- Drives the pin that locks a charging plug in its socket, and reports the locked position to a switch.
- Datum: pin axis at the drive part's lower end, unlocked; x toward the pinion, y up; mm.
- Pin: stainless steel, 4 across. Its top 8 lies in this part, with a groove 3.3 across from y 3 to 4.8. It must not pull out or come loose.
- Pinion: module 0.5, 18 teeth, 20°, 5 wide, centre at (8.5, 1.8). A current limit holds the stalled motor to about 100 N mm (estimate), so 100 / 4.5 = 22 N.
- Travel: 6 downward. The housing stops it at y −6 below and y 9.6 above.
- Guides: a flat face at x −3.1, and two rails 3.15 behind the pin's axis, keep it from turning.
- Switch: plunger tip at (−7.2, 2.8), on after 0.5; its body begins at y 0.75.
- Dry, inside the case. 20,000 a year.

Pin and teeth have to move as one, so the rack is moulded round the steel pin in PA6-GF30 V0. The nylon fills the pin's groove and locks it without a screw or glue. The groove's shoulder is π/4 × (4² − 3.3²) = 4 mm², so 22 N presses on it with 5.5 MPa.

The block is 9.6 mm long, which with 6 mm of travel fills the housing between its stops. It is 6 mm thick, with flat sides that run on the guides and leave 1 mm of nylon round the pin.

Six teeth cover the whole stroke with about one to spare at each end. Each is thinned by 0.08 mm for backlash. With 22 N at the tip of one tooth, its root sees 22 × 1.125 × 6 / (5 × 1.16²) = 22 MPa.

A lug 2 mm thick reaches out over the switch. When locked, it has pushed the plunger in 1.2 mm and stays 0.85 mm off the switch's body. Its root has a 0.5 mm radius.

The model, in OpenSCAD:

```openscad
// Rack. Moulded over the lock pin, with a lug that presses the switch; y from its foot.

$fn = 96;

PIN_D = 4;
PIN_L = 22;
PIN_BURIED = 8;
LOCK_TRAVEL = 6;
GUIDE_TOP = 25.5;
PIN_LEAD = 0.6;
PIN_GROOVE_D = 3.3;
PIN_GROOVE = [3, 4.8];
MODULE = 0.5;
BACKLASH = 0.08;
RACK_X = 4;
PINION_Y = 35;
LOCK_WALL = 1.6;
RACK_STOP = GUIDE_TOP + 0.1 + LOCK_WALL;
RACK_L = 9.6;
RACK_T = 6;
RACK_LUG = [8.6, 2];
RACK_FOOT = RACK_STOP + LOCK_TRAVEL;
LUG_FILLET = 0.5;

pitch = PI * MODULE;
root = RACK_X - 1.25 * MODULE;
reach = RACK_LUG[0];
lug = RACK_LUG[1];

// Half the width of a tooth at x.
function half(x) = pitch / 4 - BACKLASH / 2 - (x - RACK_X) * tan(20);

teeth = [
    for (k = [0:5], p = [[-1, root], [-1, RACK_X + MODULE], [1, RACK_X + MODULE], [1, root]])
        [p[1], PINION_Y - RACK_FOOT + (k - 0.5) * pitch + p[0] * half(p[1])]
];

// z from the foot of the rack; the groove keys it in the nylon.
module lock_pin() {
    rotate_extrude()
        polygon([
            [0, PIN_BURIED - PIN_L],
            [PIN_D / 2 - PIN_LEAD, PIN_BURIED - PIN_L],
            [PIN_D / 2, PIN_BURIED - PIN_L + PIN_LEAD],
            [PIN_D / 2, PIN_GROOVE[0]],
            [PIN_GROOVE_D / 2, PIN_GROOVE[0]],
            [PIN_GROOVE_D / 2, PIN_GROOVE[1]],
            [PIN_D / 2, PIN_GROOVE[1]],
            [PIN_D / 2, PIN_BURIED],
            [0, PIN_BURIED]
        ]);
}

module profile() {
    // Fillet in the corner under the lug.
    corner = [
        for (i = [0:24])
            let (a = 90 - i * 90 / 24)
            [-RACK_T / 2 - LUG_FILLET + LUG_FILLET * cos(a),
             RACK_L - lug - LUG_FILLET + LUG_FILLET * sin(a)]
    ];
    polygon(concat(
        [[-RACK_T / 2, 0], [root, 0]],
        teeth,
        [[root, RACK_L], [-reach, RACK_L], [-reach, RACK_L - lug]],
        corner
    ));
}

difference() {
    linear_extrude(RACK_T, center = true) profile();
    rotate([-90, 0, 0]) lock_pin();
}
```
